A small DC motor drives a servo's gear train through this pinion. We need 1,500 a year.

The motor's shaft is 1.5 mm across and knurled. Measured back from its tip, the motor's front boss begins at 2.9 mm. The pinion drives a brass wheel 1 mm thick, lying 0.3 to 1.3 mm from the tip. That wheel has 47 teeth, module 0.3, 20 degrees, profile shift −0.5, and its axis is 8.4 mm away. The wheel is already in place when the motor comes down, so the teeth must find each other blind. Elsewhere the pinion turns in a round chamber 4.3 mm across.

It runs greased at 14,000 rpm. The most it ever passes on is 5.8 mN m, at stall.

The centre distance fixes the count: 2 x 8.4 / 0.3 − 47 = 9 teeth. So few would be undercut badly, hence a profile shift of +0.4, which makes the pinion 3.5 mm across and leaves nearly 0.4 mm to the chamber.

At stall the teeth carry 5.8 / 1.35 = 4.3 N, so free-cutting brass is strong enough. It is turned and drilled on the bar, then hobbed.

The 1.45 mm bore is a press fit on the knurled shaft and leaves 0.37 mm of metal under the teeth. The pinion is 2.4 mm long, more than the wheel needs, to give the press fit its grip; it still stops 0.5 mm short of the motor's boss. The first 0.3 mm is coned down to the root, so the teeth slide into mesh, and they are at full height just where the wheel begins.

The model, in CadQuery:

```python
"""Motor pinion."""

import math
import cadquery as cq


class Gear:
    def __init__(self, module, teeth, shift, backlash):
        self.module = module
        self.teeth = teeth
        self.shift = shift
        self.backlash = backlash


PRESSURE_ANGLE = 20
MOTOR_PINION = Gear(0.3, 9, 0.4, 0)


def tip_d(gear):
    return gear.module * (gear.teeth + 2 + 2 * gear.shift)


def root_d(gear):
    return tip_d(gear) - 4.5 * gear.module


GEAR_GAP = 0.6
NOSE, BORE_EDGE = 0.3, 0.1  # the end at z = 0, at the shaft's tip, is coned down to BORE_EDGE / 2 inside the root, to lead into mesh
MOTOR_PINION_L, MOTOR_PINION_BORE = 2.4, 1.45  # pressed on the shaft's knurl


def gear_outline(gear):
    """Involute teeth, the first one centred on +x."""
    alpha, pitch_r = math.radians(PRESSURE_ANGLE), gear.module * gear.teeth / 2
    base_r, tip_r = pitch_r * math.cos(alpha), tip_d(gear) / 2
    root_r = root_d(gear) / 2
    thickness = gear.module * (math.pi / 2 + 2 * gear.shift * math.tan(alpha)) - gear.backlash

    def half_angle(r):
        roll = math.acos(min(base_r / r, 1))
        return thickness / (2 * pitch_r) + math.tan(alpha) - alpha - math.tan(roll) + roll

    def polar(r, angle):
        return r * math.cos(angle), r * math.sin(angle)

    fillet_r, step = root_r + 0.35 * gear.module, 2 * math.pi / gear.teeth
    foot_r = max(base_r, fillet_r)
    radii = [foot_r + (tip_r - foot_r) * (k / 4) ** 1.5 for k in range(5)]
    foot = half_angle(foot_r)
    outline = cq.Workplane("XY").moveTo(*polar(fillet_r, -foot))
    for k in range(gear.teeth):
        mid = k * step
        rising = [polar(r, mid - half_angle(r)) for r in radii]
        falling = [polar(r, mid + half_angle(r)) for r in reversed(radii)]
        if fillet_r < base_r:
            outline = outline.lineTo(*rising[0])
        outline = (
            outline.spline(rising[1:], includeCurrent=True)
            .threePointArc(polar(tip_r, mid), falling[0])
            .spline(falling[1:], includeCurrent=True)
        )
        if fillet_r < base_r:
            outline = outline.lineTo(*polar(fillet_r, mid + foot))
        outline = outline.threePointArc(polar(root_r, mid + step / 2), polar(fillet_r, mid + step - foot))
    return outline.close()


def pinion_blank(gear, face):
    """The turned blank, with its nose at z = 0."""
    return (
        cq.Workplane("XZ")
        .polyline([
            (0, 0),
            (root_d(gear) / 2 - BORE_EDGE / 2, 0),
            (tip_d(gear) / 2, NOSE),
            (tip_d(gear) / 2 + GEAR_GAP, NOSE),
            (tip_d(gear) / 2 + GEAR_GAP, face),
            (0, face),
        ])
        .close()
        .revolve(360, (0, 0, 0), (0, 1, 0))
    )


result = (
    gear_outline(MOTOR_PINION)
    .extrude(MOTOR_PINION_L)
    .intersect(pinion_blank(MOTOR_PINION, MOTOR_PINION_L))
    .faces(">Z")
    .workplane()
    .hole(MOTOR_PINION_BORE)
)
```
